In a robot joint, this part carries the output bearing's turning ring over to the next link.

Datum: the bearing ring's face, outward positive; angles from its dowel.

- Bearing ring: 32 mm recess, 3 mm deep; eight M5 threads on a 54 mm circle, the first at 22.5°; a 4 mm dowel on that circle at 0°.
- Lip seal for a 102 mm running surface, from 2 to 6 mm.
- Next link: a sleeve of 100 mm bore from 6.5 to 19.5 mm, with a closed floor rim there and a 1.5 mm O-ring in its corner. Twenty radial M4 screws at 13 mm, the first at 9°, set in threadlocker, which also seals their threads. A notch at 0° takes a 4 mm radial pin at 10.5 mm.
- A 20 mm tube is bonded in from the bearing's side and needs an end stop. A 17.6 mm cable liner barb passes beyond it.
- Peak load: 200 Nm torque, 200 Nm tilt.
- Grinding dust outside; 1,500 a year.

The part must join a small bolt circle to a 100 mm sleeve within 20 mm of length. I make it a cup, turned from 6061-T6. Its floor is 8.5 mm thick and bolts to the bearing; its 8 mm wall is the spigot for the next link.

A 2.5 mm high pilot centres it in the bearing ring. The dowel's hole is 4.05 mm, so that the dowel sets the angle without fighting the pilot. With 7 kN in each M5, friction holds 8 × 7,000 × 0.2 × 0.027 = 302 Nm.

The wall has twenty M4 threads and a hole for the pin. With the holes deducted, 200 Nm of tilt gives about 6 MPa in it. An R3 fillet eases the corner to the floor, where the load turns inward and the stress is highest: an estimated 50 MPa, still to be tested. A 2.1 mm chamfer at the spigot's end presses on the O-ring.

The seal runs on the 102 mm hub. Bare aluminium would wear there, so the hub still needs hard anodising. A 1.2 mm shoulder stops the tube, and its 17.8 mm opening lets the barb through.

The model, in CadQuery:

```python
"""Large output flange. The bearing ring's face is at z = 6, and outward is -z."""

import cadquery as cq

PILOT = 0.03  # play of a centring spigot
DOWEL_PLAY = 0.05
GAP = 0.5  # running gap between two links
CLEAR = {2: 2.4, 2.5: 2.9, 3: 3.4, 4: 4.5, 5: 5.5, 6: 6.6, 8: 9}
SHAFT_STOP, BARB = 1.2, 0.3  # the flange's shoulder under the hollow shaft, and the liner's catch

spigot, spigot_bore, socket, cord = 100, 84, 13.5, 1.5
collar_screw, collar_count, collar_pin = 4, 20, 4
flange_floor, flange_fillet, hub = 2.5, 3, 102
flange_pilot, flange_pcd, flange_screw, flange_count, dowel = 32, 54, 5, 8, 4
bearing_z, inner, shaft_bore = 6, 20, 17

shaft_start = SHAFT_STOP - flange_floor
groove = 1.4 * cord  # a chamfer at the spigot's end squeezes the O-ring by a sixth
collar_z = -(socket + GAP) / 2  # the coupling's screws lie 1.6 d from the ends of both spigot and sleeve
spigot_wall = (spigot + 1 - spigot_bore) / 2
floor, stop, root = -flange_floor, shaft_bore + 2 * BARB + 0.2, 0


def turned(*corners):
    """A body of revolution about z. Corners: (diameter, z) or (diameter, z, chamfer)."""
    spots, outline = [cq.Vector(c[0] / 2, c[1], 0) for c in corners], []
    for k, corner in enumerate(corners):
        sides = (spots[k - 1], spots[(k + 1) % len(spots)])
        outline += [spots[k] + (s - spots[k]).normalized() * corner[2] for s in sides] if len(corner) > 2 else [spots[k]]
    return cq.Workplane("XZ").polyline(outline).close().revolve(360, (0, 0, 0), (0, 1, 0))


flange = turned(
    (stop, floor, 0.2), (spigot_bore, floor), (spigot_bore, -socket, 0.3),
    (spigot - PILOT, -socket, groove), (spigot - PILOT, root), (hub, root),
    (hub, bearing_z, 0.5), (flange_pilot - PILOT, bearing_z), (flange_pilot - PILOT, bearing_z + 2.5, 0.4),
    (inner, bearing_z + 2.5, 0.5), (inner, shaft_start), (stop, shaft_start),
)
flange = (
    flange.edges("%CIRCLE")
    .filter(lambda e: abs(e.Center().z - floor) < 0.01 and abs(e.radius() - spigot_bore / 2) < 0.01)
    .fillet(flange_fillet)
)

flange_screws = (
    cq.Workplane("XY", origin=(0, 0, floor))
    .polarArray(flange_pcd / 2, 180 / flange_count, 360, flange_count)
    .circle(CLEAR[flange_screw] / 2)
    .extrude(bearing_z - floor)
)
flange_dowel = (
    cq.Workplane("XY", origin=(flange_pcd / 2, 0, floor))
    .circle((dowel + DOWEL_PLAY) / 2)
    .extrude(bearing_z - floor)
)

# radial threads for the coupling's screws
thread = cq.Solid.makeCylinder(collar_screw / 2, spigot_wall + 1, cq.Vector(0, 0, 0), cq.Vector(1, 0, 0))
spigot_threads = (
    cq.Workplane("XY", origin=(0, 0, collar_z))
    .polarArray(spigot_bore / 2 - 1, 180 / collar_count, 360, collar_count)
    .eachpoint(lambda place: thread.moved(place), useLocalCoordinates=True)
)

# One pin in the spigot slides into the sleeve's open notch: it clocks the coupling, and is its key.
pin_hole = (
    cq.Workplane("YZ", origin=(spigot_bore / 2 - 2, 0, -GAP - collar_pin))
    .circle(collar_pin / 2)
    .extrude(spigot_wall + 2)
)

result = flange.cut(flange_screws).cut(flange_dowel).cut(spigot_threads).cut(pin_hole)
```
